The hose of a suction pool cleaner pushes onto this part, which must turn freely so that the hose never winds up. The hose has a push-on cuff for a 38 mm spigot and is pulled off by hand. Distances are from the end face of the fixed neck. Inside the neck sits a polyethylene bush, bored 35.1 at its mouth and 34.8 at its inner end, with a land 12 deep that has a 30 mm hole; its flange ends 1.6 outside the face. A collar round the neck, 43.1 in bore, closes to a lip of 39.3 mm at 5.1 outside the face and ends at 9. The part must stay captive between bush and lip. Suction to 0.3 bar pulls it inward; sun and chlorinated water; 40,000 a year.

Three diameters on one axis settle this part. The journal narrows from 34.5 to 34.2 mm, for about 0.55 mm of play on the diameter in the bush, and reaches down to the land, where suction presses its end face and makes the seal. Next comes a shoulder, 42.5 mm across and 3 mm thick, which the collar's lip cannot pass; it has 0.25 mm of play on either side. Outside it, the hose seat tapers from 38.8 to 37.2 mm, so the cuff starts easily and tightens as it is pushed on. About 36 mm of it stands clear of the collar.

The bore starts at 30 mm, level with the land's hole, and opens to 32.8 mm at the hose, which also lets the core out.

I injection-mould it in ASA for the sun. The mould parts round the shoulder, so journal and hose seat have no seam. The gate sits on a flat cut 0.7 mm into the shoulder, where its stub cannot scrape the collar's bore.

The part in build123d (millimetres):

```python
"""Swivel spigot. x runs along its axis toward the hose; the neck's end face lies at x = 521."""

from build123d import *

LEAD_IN = 0.6
PLAY = 0.25  # between moulded pieces that move
NECK_R = 21.5
NECK_END_U = 521
NECK_BORE_R = 19
SPIGOT_D, SPIGOT_TAPER, SPIGOT_END_U = 38, 0.4, 566  # takes the push-on cuff of 38 mm pool hose
BUSH_T, BUSH_L, SHOULDER_T, SPIGOT_BORE_R, GATE_FLAT = 1.6, 12, 3, 15, 0.7
SHOULDER_U = NECK_END_U + BUSH_T + PLAY


def outline(corners, plane=Plane.XZ):
    """A flat face through corners (a, b) or (a, b, radius)."""
    with BuildSketch() as sketch:
        Polygon(*[corner[:2] for corner in corners], align=None)
        for a, b, radius in (corner for corner in corners if len(corner) == 3):
            fillet(sketch.vertices().sort_by_distance((a, b, 0))[0], radius)
    face = sketch.face()
    return plane * (face if face.normal_at().Z > 0 else -face)


def turned(corners, axis=Axis.Z):
    """A round body: corners are (r, z) about Z, or (u, r) about X."""
    with BuildPart() as body:
        revolve(outline(corners), axis)
    return body.part


low, journal, top = NECK_END_U - BUSH_L, NECK_BORE_R - BUSH_T - 0.15, SHOULDER_U + SHOULDER_T
with BuildPart() as spigot:
    add(turned([(low, SPIGOT_BORE_R), (low, journal - 0.6), (low + LEAD_IN, journal - 0.13), (SHOULDER_U, journal, 0.8), (SHOULDER_U, NECK_R - PLAY), (top, NECK_R - PLAY),
                (top, SPIGOT_D / 2 + SPIGOT_TAPER, 0.6), (SPIGOT_END_U, SPIGOT_D / 2 - SPIGOT_TAPER, 1.2),
                (SPIGOT_END_U, SPIGOT_BORE_R + 1.4), (top, SPIGOT_BORE_R + 0.7), (SHOULDER_U, SPIGOT_BORE_R + 0.25)], Axis.X))
    split(bisect_by=Plane.XY.offset(NECK_R - PLAY - GATE_FLAT), keep=Keep.BOTTOM)  # a flat on the shoulder keeps the gate's stub off the collar's bore

result = spigot.part
```
